- Rear half of a small robot's head, which folds forward into a car's bonnet and turns upright by 86°.
- Datum: the head's pivot at mid-width, head upright. The pivot is a 2 mm steel pin.
- Face half: meets this part on a plane 6.5 ahead of the datum. Head outline there: 16.8 wide at 13 up, crown at 22 up.
- The face has a 1.5 mm collar below the chin with 2.6 holes, 6.2 either side and 7.8 down, and two 1.6 pegs, 2.6 either side and 5.4 down.
- Hatch ears on the pin leave 8.8 mm between them.
- An open hatch rests on the back of the head, 13 up; that point must lie 1.3 ahead of the datum.
- A rib pushes forward on the neck from behind, 9.5 down and 1 ahead, with about 1 N (estimate).
- 100,000 a year.

Split at the given plane, each half of the head is an open shell that draws straight out of its mould. Only this half's pivot bore lies across the draw, and needs a side core. This half is ABS with a 1.4 mm wall. It bulges 5.2 mm behind the plane at 13 mm up, exactly where the hatch comes to rest.

The pivot lies behind the shell, so a short neck carries a hub of 5.6 mm. The hub is 7.8 mm wide, which leaves 0.5 mm to each hatch ear. Its 2.2 mm bore turns freely, because the push on the neck is light.

Below, a collar 1.5 mm thick matches the face's. It has holes for the two pegs and two bosses 4.7 mm deep with pilots. A 2.3 x 6 screw passes the face's collar and still bites 4.5 mm.

A block 3 mm wide brings the neck back to the rib's contact point. At 9.5 mm below the pivot, 1 N turns the head with about 10 mN m.

CAD program (CadQuery, mm):

```python
"""Skull."""

from math import cos, pi, radians, tan
import cadquery as cq

WALL = 1.5
DRAFT = 0.8
PILOT = 1.8
FREE = 2.2
LEAD_IN = 0.3
HEAD_SPLIT, NECK_SCREWS, NECK_PAD = -6.5, [(6.2, -7.8), (-6.2, -7.8)], (-1, -9.5)
NECK_PEGS, SMALL_PEG = [(2.6, -5.4), (-2.6, -5.4)], 1.6


def upright(y):
    """A workplane at y for sketches in (-x, z), heights along y."""
    return cq.Workplane(cq.Plane((0, y, 0), (-1, 0, 0), (0, 1, 0)))


def cone(d, h, taper):
    """A round of diameter d at its base, narrowing by the taper."""
    return cq.Solid.makeCone(d / 2, d / 2 - h * tan(radians(taper)), h)


def blend(rows, y):
    """The row at y, on curves that pass through the given rows and never overshoot them."""
    rates = [[(v - u) / (b[0] - a[0]) for u, v in zip(a, b)] for a, b in zip(rows, rows[1:])]
    slopes = [rates[0], *([2 * p * q / (p + q) if p * q > 0 else 0 for p, q in zip(a, b)] for a, b in zip(rates, rates[1:])), rates[-1]]
    k = min(max(sum(r[0] <= y for r in rows) - 1, 0), len(rows) - 2)
    h = rows[k + 1][0] - rows[k][0]
    t = (y - rows[k][0]) / h
    return [
        (1 + 2 * t) * (1 - t) ** 2 * a + t * (1 - t) ** 2 * h * p + t * t * (3 - 2 * t) * b + t * t * (t - 1) * h * q
        for a, b, p, q in zip(rows[k], rows[k + 1], slopes[k], slopes[k + 1])
    ]


HEAD = [(-3.6, 3.6, 5.6, 2.6), (-1.5, 5.6, 7.4, 3.6), (3, 7.2, 9, 4.6), (8, 8.2, 10.2, 5.2), (13, 8.4, 10, 5.2), (17, 7.6, 8.4, 4.3), (20, 5.4, 5.8, 2.8), (22, 2.4, 2.8, 1.4)]  # z, half width, depth of face, of skull


def head_half(wall=0):
    """The skull, from the split plane outward; a room reaches a little past that plane."""
    rings = []
    z0, z1 = HEAD[0][0] + wall, HEAD[-1][0] - wall
    back = 1 if wall else 0
    for k in range(15):
        share = (1 - cos(pi * k / 14)) / 4 + k / 28
        z = z0 + (z1 - z0) * share
        _, half, _, depth = blend(HEAD, z + wall * (share - 0.5))
        half, depth = half - wall, max(depth - wall, 0.5)

        def at(x, d):
            return cq.Vector(x, HEAD_SPLIT + d, z + (0.5 - share) * d * 0.1)

        sides = [
            cq.Edge.makeBezier([at(s * half, -back), at(s * half * 0.95, depth * 0.55), at(s * half * 0.55, depth), at(0, depth)])
            for s in (1, -1)
        ]
        rings.append(cq.Wire.assembleEdges([*sides, cq.Edge.makeLine(at(half, -back), at(-half, -back))]))
    return cq.Workplane(obj=cq.Solid.makeLoft(rings))


y = HEAD_SPLIT

neck_plate = (
    upright(y)
    .polyline([(-8.7, -11), (8.7, -11), (8.7, -4.6), (4, -2.6), (-4, -2.6), (-8.7, -4.6)])
    .close()
    .extrude(WALL)
    .edges("|Y")
    .edges("<Z")
    .fillet(2)
)

skull = (
    head_half()
    .union(neck_plate)
    .union(upright(y + 1).rect(8, 6).extrude(-(y + 1), taper=DRAFT))
    .union(cq.Workplane("YZ", origin=(-3.9, 0, 0)).circle(5.6 / 2).extrude(7.8))
    .cut(head_half(1.4))
)

# Screw bosses, 4.4 across at the tip and thicker by the draft at the root
boss = cone(4.4 + 2 * 3.7 * tan(radians(DRAFT)), 3.7, DRAFT)
skull = skull.union(upright(y + 1).pushPoints(NECK_SCREWS).eachpoint(boss, useLocalCoordinates=True))

# the rib behind the neck presses here
skull = skull.union(upright(y + 1).center(0, NECK_PAD[1]).rect(3, 2.6).extrude(NECK_PAD[0] - (y + 1), taper=DRAFT))

# Cored holes for the tapping screws, and holes for the pegs
skull = skull.cut(upright(y).pushPoints(NECK_SCREWS).eachpoint(cone(PILOT, 7, 0.6), useLocalCoordinates=True))
skull = skull.cut(upright(y).pushPoints(NECK_PEGS).circle((SMALL_PEG + 0.1) / 2).extrude(WALL))

# Straight hole with a lead-in at the mouth
skull = skull.cut(cq.Workplane("YZ", origin=(4, 0, 0)).circle(FREE / 2).extrude(-10))
lead_in = cq.Solid.makeCone(FREE / 2 + LEAD_IN, FREE / 2 - 0.2 * LEAD_IN, 1.2 * LEAD_IN, cq.Vector(4, 0, 0), cq.Vector(-1, 0, 0))
skull = skull.cut(cq.Workplane(obj=lead_in))

result = skull
```
